- Lines up a glued column of wooden pieces and is the pivot on which a wind-driven head turns and lifts off.
- Datum: the part's lower end, at the bottom of a 6.1 mm hole, 45 mm deep, in a wooden block.
- Plinth and spools with 6.1 mm bores are glued round it up to 277.5 mm.
- The head's underside is at 279 mm. Its plastic bushing has a 6.2 mm bore, then a 90 degree seat starting at 289.9 mm, then a 2.6 mm bore ending at 294 mm.
- Above that, a 3.3 mm hole leads out of the head's top at 296 mm. The end should show there.
- The head weighs 4 N, balanced 6 mm off the axis. Wind adds 1.2 N sideways at 381 mm.
- The head is dropped on by hand, without a clear view.
- Yearly need: 200.

Wind and the off-centre head bend the rod most where it leaves the spools: 1.2 × 103.5 + 4 × 6 = 148 N·mm. On a 6 mm section that is 7 MPa, so free-cutting brass is ample. It also turns cleanly and doesn't rust in damp air.

I keep the bar at its full 6 mm up to 290 mm and turn only the top. A 90 degree cone carries the head's weight, and a 2.5 mm tip steadies it in the small bore. The tip sees about (1.2 × 100 + 24) / 13 = 11 N, which gives 16 MPa at its root. At 302 mm overall it stands 6 mm above the head. Its last 4 mm taper to a blunt 1.2 mm end, which finds the bushing easily.

The model, in CadQuery:

```python
"""Spike."""

import cadquery as cq

BASE_H = 95
PLINTH_H = 26.5
SPIKE_D = 6
SPIKE_SEAT = 45
TIP_D = 2.5
TIP_PROUD = 6
POINT_D = 1.2
POINT_L = 4
CONE_DEPTH = 11  # the head rides on the 90 degree cone between rod and tip
CONE_L = (SPIKE_D - TIP_D) / 2
SPOOLS = {  # flange diameter, height, rim, barrel diameter, diameter over the thread
    "small": (25, 31.5, 2, 21, 23),
    "medium": (30, 36, 2.5, 25, 28),
    "large": (35, 44, 3, 28, 31.5),
}
STACK = ("small", "small", "medium", "large", "small", "small")
SPOOL_Z = [BASE_H + PLINTH_H + sum(SPOOLS[s][1] for s in STACK[:k]) for k in range(len(STACK) + 1)]
BEAM_Z = SPOOL_Z[-1] + 1.5  # clear of the top spool
SPIKE_Z = BASE_H - SPIKE_SEAT
STRIP_T = 17
SPIKE_L, ROD_L = BEAM_Z + STRIP_T + TIP_PROUD - SPIKE_Z, BEAM_Z + CONE_DEPTH - SPIKE_Z

spike = (
    cq.Workplane("XZ")
    .polyline([
        (0, 0), (SPIKE_D / 2, 0), (SPIKE_D / 2, ROD_L), (TIP_D / 2, ROD_L + CONE_L),
        (TIP_D / 2, SPIKE_L - POINT_L), (POINT_D / 2, SPIKE_L), (0, SPIKE_L),
    ])
    .close()
    .revolve(360, (0, 0, 0), (0, 1, 0))
)

result = spike
```
